Between a motor and a track's final gear stands a layshaft. Its large gear, which takes the motor's drive at 6:1, is your part.

The motor pinion has 13 teeth, module 1.25, 20 degrees and +0.25 shift, at a centre distance of 56.875 mm. Take the layshaft's 27 mm shoulder as zero. The pinion's teeth run from −0.5 to 13.5 mm. The seat is 18.04 mm in diameter and ends at 20.5 mm against a bearing washer of 24 mm diameter. A 6 × 6 × 16 mm key is centred at 10.5 mm, with its top 11.5 mm from the axis.

A neighbouring gear's face is at −2 mm. A parallel 26 mm shaft stands 66 mm from the axis. Layshaft torque is 35 N m, with peaks of 88 N m, reversing, in an oil bath. Make 600 a year.

13 × 6 gives 78 teeth, and a shift of −0.25 keeps the centre distance. The tip diameter is 99.3 mm, which passes the neighbouring shaft with 66 − 13 − 49.65 = 3.3 mm to spare.

The toothed rim is 13 mm wide, just inside the pinion's 14. At the peak it carries 88 / 0.04875 = 1.8 kN. With a form factor of 0.4 that is about 280 MPa at the tooth root, well within hobbed and case-hardened 16MnCr5.

The key is 16 mm long and wouldn't fit in 13 mm of gear. A 34 mm hub therefore runs on for 7.5 mm to the bearing washer. It fills the seat, so shoulder and washer locate the wheel without a spacer, and it leaves 5.2 mm of metal over the keyway. The 18.00 mm bore is pressed on with 0.04 mm of interference, which alone holds over 200 N m at a friction of 0.12.

The part in FreeCAD (millimetres):

```python
"""Lay wheel. The layshaft's shoulder lies at z = -8, and distances from it toward the bearing washer run along -z."""

import FreeCAD as App
import Part
from FreeCAD import Vector
from math import acos, cos, degrees, pi, radians, sin, tan

high_gear = dict(module=1.25, pinion=13, wheel=78, shift=0.25)
backlash = 0.1
high_wheel_rows = [(34, -28.5, -21), (99.3, -21, -8)]
lay_key = (6, 6, 16, -18.5, 18)


def polar(r, angle, x=0.0):
    return x + r * cos(radians(angle)), r * sin(radians(angle))


def revolved(points):
    """Revolves a half section of (radius, z) about z."""
    corners = [Vector(r, 0, z) for r, z in points]
    face = Part.Face(Part.makePolygon(corners + corners[:1]))
    return face.revolve(Vector(0, 0, 0), Vector(0, 0, 1), 360)


def stepped(rows, edge=0.5, bore=False):
    """The profile of rows of (diameter, from, to), with every outer corner chamfered."""
    out, points = -1 if bore else 1, []
    for k, (d, z0, z1) in enumerate(rows):
        for z, other, way in ((z0, k - 1, 1), (z1, k + 1, -1)):
            step = out * (d - rows[other][0]) / 2 if 0 <= other < len(rows) else 2 * edge
            c = edge if step > 1.5 * edge else 0
            points += [(d / 2 - out * c, z), (d / 2, z + way * c)][::way] if c else [(d / 2, z)]
    return points


def turned(outside):
    return revolved(outside + [(0, outside[-1][1]), (0, outside[0][1])])


def key_floor(height, d):
    return d / 2 - {5: 3, 6: 3.5, 7: 4, 8: 5}[height]


def key_roof(height, d):
    return key_floor(height, d) + height + 0.3


def hub_keyway(width, height, d, z0, z1):
    return Part.makeBox(key_roof(height, d), width, z1 - z0, Vector(0, -width / 2, z0))


def gear_outline(module, teeth, shift):
    """Involute spur gear, 20 degrees, with a tooth on +x."""
    pitch, angle = module * teeth / 2, radians(20)
    base, tip, root = pitch * cos(angle), pitch + module * (1 + shift), pitch - module * (1.25 - shift)
    involute = lambda r: tan(acos(base / r)) - acos(base / r)
    half = lambda r: degrees((pi / 2 + 2 * shift * tan(angle) - backlash / module) / teeth + involute(pitch) - involute(max(r, base)))
    foot = root + 0.3 * module
    radii = [foot + (tip - foot) * k / 4 for k in range(5)]
    heel, step, edges = half(foot) + degrees(0.24 * module / root), 360 / teeth, []

    def spline(points):
        curve = Part.BSplineCurve()
        curve.interpolate(points)
        return curve.toShape()

    for k in range(teeth):
        at = lambda r, a: Vector(*polar(r, k * step + a), 0)
        flank = lambda s: [at(root, s * heel), at(root + 0.09 * module, s * (0.3 * heel + 0.7 * half(foot)))] + [at(r, s * half(r)) for r in radii]
        edges += [spline(flank(-1)), Part.Arc(at(tip, -half(tip)), at(tip, 0), at(tip, half(tip))).toShape(),
                  spline(flank(1)[::-1]), Part.Arc(at(root, heel), at(root, step / 2), at(root, step - heel)).toShape()]
    return Part.Face(Part.Wire(edges))


def tooth_gaps(module, teeth, shift, z0, z1):
    """The ring to cut away around the teeth."""
    blank = Part.makeCylinder(module * (teeth / 2 + 1 + shift) + 0.5, z1 - z0, Vector(0, 0, z0))
    toothed = gear_outline(module, teeth, shift).translated(Vector(0, 0, z0)).extrude(Vector(0, 0, z1 - z0))
    return blank.cut(toothed)


rows = high_wheel_rows
gear = high_gear
key = lay_key

z0, z1 = rows[0][1], rows[-1][2]

# the seam of the outside lies in a tooth gap on +y, that of the bore in the keyway on +x
wheel = turned(stepped(rows)).rotated(Vector(0, 0, 0), Vector(0, 0, 1), 90)
wheel = wheel.cut(turned(stepped([(key[4], z0, z1)], 0.5, True)))
wheel = wheel.cut(tooth_gaps(gear["module"], gear["wheel"], -gear["shift"], *rows[-1][1:]))
wheel = wheel.cut(hub_keyway(*key[:2], key[4], z0, z1))

result = wheel
Part.show(result)
```
